Design the toothed bar that pulls a carriage along a bench rig.

The datum is midway between two M6 screws, 25.4 mm apart on a level line, that fix the bar to the carriage's front plate. Pressed-in steel sleeves, 8.08 mm in diameter and 5 long, go round the screws. A brass bush, 5.08 mm in diameter and 4.8 long, is pressed into the bar 21.5 mm left of the datum, level with the screws. The drive pinion has 20 teeth of module 0.8 at 20 degrees and is 6.4 wide. Its axis is 4.6 mm below the datum and 136 mm to the right when the carriage is at zero. The carriage travels from 15 mm left to 80 mm right.

Under the toothed length runs a plastic channel with a groove 6.2 wide and 4 deep, its floor 21.9 mm below the datum. It may support the bar. The pinion pushes with up to 60 N. Expect splashes of toothpaste and no lubrication. One a year.

The pinion meets the bar between 56 and 151 mm from the datum, so I cut 45 tooth gaps from 51 to 161 mm and end the bar at 164. The pitch line lies 12.6 mm below the screws, so the bar is cranked down between its head and its teeth.

Acetal runs dry on metal and in the channel. At 60 N a tooth 1.8 high and 1.9 thick at its root sees 60 x 1.8 x 6 / (4.8 x 1.9²) = 37 N/mm², which acetal stands. The bar is milled from sheet to 4.8 mm thick, which fits the 6.2 groove, and the teeth are cut afterwards.

The toothed part is 10 mm deep, and its underside runs 0.1 above the channel floor, which takes the 22 N of parting force. The 5 mm sleeves stand 0.2 proud, so the screws clamp steel and don't crush the plastic. The bar also has a small boss with a 5 mm hole for the brass bush, and two shallow recesses.

The model, in FreeCAD:

```python
"""Right rack."""

from math import pi, radians, tan

import FreeCAD as App
import Part
from FreeCAD import Vector

Z = Vector(0, 0, 1)
BASE_T = 9.5
FOOT_H = 6
DECK = FOOT_H + BASE_T
BAR = 25.4
HALF = BAR / 2
SLIDER_H = 16
TRUCK_X = 95.5
TRUCK_PLATE = (104, 64, 1.9)
CROSS_Z = DECK + SLIDER_H + TRUCK_PLATE[2] + HALF
MODULE, PINION_TEETH, PRESSURE_ANGLE, BACKLASH = 0.8, 20, 20, 0.08
PINION_R = MODULE * PINION_TEETH / 2
MOTOR_X = 231.5
MOTOR_Z = DECK + 26
RACK_T, RACK_L, RACK_HEAD, RACK_BAR, RACK_KNEE, RACK_EYE = 4.8, (169, 164), 12.5, 10, (21, 44), 21.5
RACK_GAPS = (range(-34, 13), range(-34, 11))  # counted outward from the pinion
RACK_BOSS_D = 7
RACK_BOSS_H = 4
RACK_RECESS = 1
BUSH_D = 5
LIMITER_D = 8
RACK_LINE = MOTOR_Z - PINION_R - CROSS_Z


def both_sides(half):
    return half + [(-x, y) for x, y in reversed(half)]


def rack_blank(side):
    """The cranked bar before its teeth are cut; the origin lies between its two screws."""
    top, (knee, ankle), tip = RACK_LINE + MODULE, RACK_KNEE, RACK_L[side > 0]
    corners = [(-RACK_EYE, RACK_HEAD / 2), (knee, RACK_HEAD / 2), (ankle, top), (tip, top), (tip, top - RACK_BAR),
               (ankle - 7, top - RACK_BAR), (knee - 4, -RACK_HEAD / 2), (-RACK_EYE, -RACK_HEAD / 2)]
    points = [Vector(side * x, y, 0) for x, y in corners]
    eye = Part.Arc(points[-1], Vector(-side * (RACK_EYE + RACK_HEAD / 2), 0, 0), points[0]).toShape()
    wire = Part.Wire(Part.makePolygon(points).Edges + [eye])
    blank = Part.Face(wire).extrude(Z * RACK_T)
    # the upright edges at the knee and the ankle
    bends = [e for e in blank.Edges
             if abs(e.CenterOfMass.z - RACK_T / 2) < 1e-4 and 1e-3 < side * e.CenterOfMass.x < tip - 1e-3]
    return blank.makeFillet(4, bends)


def slot(length, width, at, turn=0):
    """A recess with round ends, sunk into the top of the rack."""
    x, r = (length - width) / 2, width / 2
    wire = Part.Wire([
        Part.LineSegment(Vector(-x, -r, 0), Vector(x, -r, 0)).toShape(),
        Part.Arc(Vector(x, -r, 0), Vector(x + r, 0, 0), Vector(x, r, 0)).toShape(),
        Part.LineSegment(Vector(x, r, 0), Vector(-x, r, 0)).toShape(),
        Part.Arc(Vector(-x, r, 0), Vector(-x - r, 0, 0), Vector(-x, -r, 0)).toShape(),
    ])
    recess = Part.Face(wire).extrude(Z * RACK_RECESS)
    recess.Placement = App.Placement(Vector(at[0], at[1], RACK_T - RACK_RECESS), App.Rotation(Z, turn))
    return recess


def rack_recesses(side):
    return [slot(14, 7, (0, 0)), slot(22, 7, (side * 30.5, -9), -side * 38)]


def rack_gaps(side):
    return [side * (MOTOR_X - TRUCK_X + k * pi * MODULE) for k in RACK_GAPS[side > 0]]


side = 1

half, lean = (pi * MODULE / 2 + BACKLASH) / 2, tan(radians(PRESSURE_ANGLE)) * 1.25 * MODULE
gap = both_sides([(half - lean, -1.25 * MODULE), (half + lean, 1.25 * MODULE)])
gap = Part.Face(Part.makePolygon([Vector(x, y, 0) for x, y in gap + gap[:1]])).extrude(Z * RACK_T)

bar = rack_blank(side)
bar = bar.cut([gap.translated(Vector(x, RACK_LINE, 0)) for x in rack_gaps(side)])
bar = bar.cut(rack_recesses(side))
if side > 0:
    boss = Part.makeCylinder(RACK_BOSS_D / 2, RACK_BOSS_H, Vector(-RACK_EYE, 0, RACK_T))
    bar = bar.fuse(boss).removeSplitter()

through = RACK_T + RACK_BOSS_H + 2
holes = [Part.makeCylinder(BUSH_D / 2, through, Vector(-side * RACK_EYE, 0, -1))]
holes += [Part.makeCylinder(LIMITER_D / 2, through, Vector(x, 0, -1)) for x in (-BAR / 2, BAR / 2)]
bar = bar.cut(holes)

result = bar
Part.show(result)
```
